- Joins two faces at right angles in many places of a robot's frame.
- Take the corner where the two faces meet as zero. One face offers an M5 thread 16 mm from it; the other has a hole for an M4 screw, also 16 mm away, driven from the far side.
- The narrowest face is a 20 mm wide upright.
- Worst place: under a shelf that carries 10 kg of goods. If two of the four brackets take it all, with shelf and liner, each gets 64 N at its M4 screw.
- Once the M4 side is covered, no spanner fits behind it.
- 15,000 a year in all, so one version should serve every place.

One plain angle with equal legs covers all ten places. It is laser cut from 3.04 mm steel, folded once and zinc plated: 24 × 24 mm and 18 mm wide, so it stays inside a 20 mm upright.

The foot has a 5.5 mm hole for the M5 screw. The other leg has a 5.4 mm hole for a pressed-in M4 nut, because nobody can hold a loose one there. Both centres lie 16 mm from the outer corner, clear of the bend's 4 mm inner radius, so the screw head and the nut sit flat.

Under the shelf, 64 N acts about 14.5 mm from the foot's middle layer, or 928 N mm. The weakest section is beside the M5 hole: 12.5 × 3.04² / 6 = 19.3 mm³, which gives 48 MPa. S235 yields at 235.

The model, in build123d:

```python
"""Angle bracket. The foot lies along x and is screwed down; the leg stands along z and takes a clinch nut."""

import math
from build123d import *

SIDES = (-1, 1)  # left, right
THIN, MEDIUM, THICK = 1.52, 2.28, 3.04
BEND_R = {THIN: 1.6, MEDIUM: 2.5, THICK: 4}
CLEAR = {3: 3.4, 4: 4.5, 5: 5.5, 6: 6.6, 8: 9}
CLINCH = {3: 4.2, 4: 5.4, 5: 6.4}
BAND_BOSS_Z = 312
REAR_SEAT_Y = 208
LEAF_BACK = -208
BOTTOM_Z, BOTTOM_T, TOP_Z, TOP_T = 100, 6.35, 190, 4.76
BOTTOM_FACE, TOP_FACE = BOTTOM_Z + BOTTOM_T, TOP_Z + TOP_T
ANGLE_LEG, ANGLE_W, ANGLE_HOLE = 24, 18, 16
WHEEL_D = 165
AXLE_Z = WHEEL_D / 2
DROOP = 15
CARRIER_LOW = 16
BUFFER_H = 6
SEAT_Z = AXLE_Z - CARRIER_LOW - DROOP - BUFFER_H
SEAT_GAP = 124
SEAT_L = 198
BUMPER_PIVOT_Z = 220
LEVER_END = 8
LEVER_LEGS = (22, 26)
CARRIER_TOP = 172
LIDAR_Z = 236
LIDAR_D = 64
BATTERY = (150, 180, 80)
BATTERY_Z = 109
KEEP = (80, 54)
TRAY_W = 280
TRAY_H = 15
SENSOR_BRACKET_TOP = 362
DECK_FRONT, DECK_HALF = -205, [(175, -210), (175, -195), (188, -180), (188, 150), (184, 177), (135, 197), (135, 217)]
LIP_H = 22
FLANGE_H = 28
UPRIGHT = 20
PIVOT_Y = -173
ARM_OFF = 70
ARM_W = 20
ARM_CRANK = 39
ARM_SCREW_XS = (53, 68)
SHAFT_FLAT = 3
BUSH_FLANGE_T = 1
TAB_OFF = ARM_OFF + ARM_W / 2 + 0.35 + BUSH_FLANGE_T
KEEPER_LEGS = (28, 42)


def level(z):
    """The plane at height z: (x, y), facing up."""
    return Plane.XY.offset(z)


def beside(x):
    """The upright plane at x: (y, z), facing right."""
    return Plane.YZ.offset(x)


def discs(plane, d, at=((0, 0),)):
    with BuildSketch(plane) as sketch:
        with Locations(*at):
            Circle(d / 2)
    return sketch.sketch


def outline(plane, corners, r=0):
    """A polygon through the corners, facing as its plane does."""
    area = sum(a[0] * b[1] - a[1] * b[0] for a, b in zip(corners, [*corners[1:], corners[0]]))
    with BuildSketch(plane) as sketch:
        Polygon(*(corners if area > 0 else corners[::-1]), align=None)
        if r:
            fillet(sketch.vertices(), r)
    return sketch.sketch


def hat(inside, high, span, t):
    """The middle line of a hat section that stands on its flanges."""
    leg, foot = (inside + t) / 2, math.copysign(t / 2, high)
    return [(-span / 2, foot), (-leg, foot), (-leg, high - foot), (leg, high - foot), (leg, foot), (span / 2, foot)]


def ell(foot, leg, t):
    """The middle line of an angle whose outer corner is the origin."""
    return [(foot, t / 2), (t / 2, t / 2), (t / 2, leg)]


FOLDS = {
    "seat": (Plane.YZ, THICK, hat(SEAT_GAP, SEAT_Z - THICK - BOTTOM_Z, SEAT_L, THICK)),
    "battery box": (Plane.XZ, THIN, hat(BATTERY[0] + 2, BATTERY_Z - THIN - TOP_Z, BATTERY[0] + 48, THIN)),
    "lidar mount": (Plane.XZ, THIN, hat(LIDAR_D + 10, LIDAR_Z - TOP_FACE, LIDAR_D + 58, THIN)),
    "tray": (Plane.XZ, THIN, hat(TRAY_W, TRAY_H, TRAY_W + 42, THIN)),
    "bumper carrier": (Plane.YZ, THICK, [(23, THICK / 2), (-THICK / 2, THICK / 2), (-THICK / 2, CARRIER_TOP - BOTTOM_FACE)]),
    "sensor bracket": (Plane.YZ, THIN, [(36, THIN / 2), (THIN / 2, THIN / 2), (THIN / 2, SENSOR_BRACKET_TOP - BAND_BOSS_Z)]),
    "angle": (Plane.XZ, THICK, ell(ANGLE_LEG, ANGLE_LEG, THICK)),
    "battery stop": (Plane.XZ, THICK, ell(ANGLE_LEG, KEEP[1], THICK)),
    "bumper hinge": (Plane.XZ, THICK, ell(ANGLE_LEG, BUMPER_PIVOT_Z + LEVER_END - TOP_FACE, THICK)),
    "bumper arm": (Plane.XY, MEDIUM, ell(*LEVER_LEGS, MEDIUM)),
    "keeper": (Plane.XY, THIN, ell(*KEEPER_LEGS, THIN)),
    "bottom deck": (Plane.YZ, THICK, [(DECK_FRONT + THICK / 2, THICK - LIP_H), (DECK_FRONT + THICK / 2, THICK / 2), (REAR_SEAT_Y - THICK / 2, THICK / 2), (REAR_SEAT_Y - THICK / 2, THICK + FLANGE_H)]),
    "shelf": (Plane.YZ, THICK, [(DECK_FRONT, THICK / 2), (REAR_SEAT_Y - THICK / 2, THICK / 2), (REAR_SEAT_Y - THICK / 2, THICK + FLANGE_H)]),
    "top deck": (Plane.YZ, THICK, [(DECK_FRONT + THICK / 2, LIP_H), (DECK_FRONT + THICK / 2, THICK / 2), (DECK_HALF[-1][1], THICK / 2)]),
    "door bracket": (Plane.XZ, MEDIUM, [(x, s * (TAB_OFF + MEDIUM / 2)) for s in SIDES for x in (-9, (UPRIGHT + MEDIUM) / 2)[::-s]]),
    "hinge arm": (Plane.XY, THICK, [(5, SHAFT_FLAT + THICK / 2), (-ARM_CRANK, SHAFT_FLAT + THICK / 2), (-ARM_CRANK, LEAF_BACK - PIVOT_Y + THICK / 2), (-ARM_SCREW_XS[1] - 6, LEAF_BACK - PIVOT_Y + THICK / 2)]),
}


def folded(name, width):
    """A strip of that width with square bends, half to each side of its section's plane."""
    plane, t, line = FOLDS[name]
    points = [Vector(p) for p in line]
    ways = [(b - a).normalized() for a, b in zip(points, points[1:])]
    lefts = [Vector(-w.Y, w.X) * t / 2 for w in ways]
    shifts = [lefts[0], *(a + b for a, b in zip(lefts, lefts[1:])), lefts[-1]]
    corners = [p + s for p, s in zip(points, shifts)] + [p - s for p, s in zip(points, shifts)][::-1]
    with BuildSketch(plane) as section:
        add(outline(Plane.XY, [(c.X, c.Y) for c in corners]))
        for p, before, after in zip(points[1:], ways, ways[1:]):
            inward = (after - before) * t / 2
            fillet(section.vertices().sort_by_distance(p + inward)[0], BEND_R[t])
            fillet(section.vertices().sort_by_distance(p - inward)[0], BEND_R[t] + t)
    with BuildPart() as strip:
        extrude(section.sketch, width / 2, both=True)
    return strip.part


with BuildPart() as angle:
    add(folded("angle", ANGLE_W))
    extrude(discs(level(0), CLEAR[5], [(ANGLE_HOLE, 0)]), THICK, mode=Mode.SUBTRACT)
    extrude(discs(beside(0), CLINCH[4], [(0, ANGLE_HOLE)]), THICK, mode=Mode.SUBTRACT)

result = angle.part
```
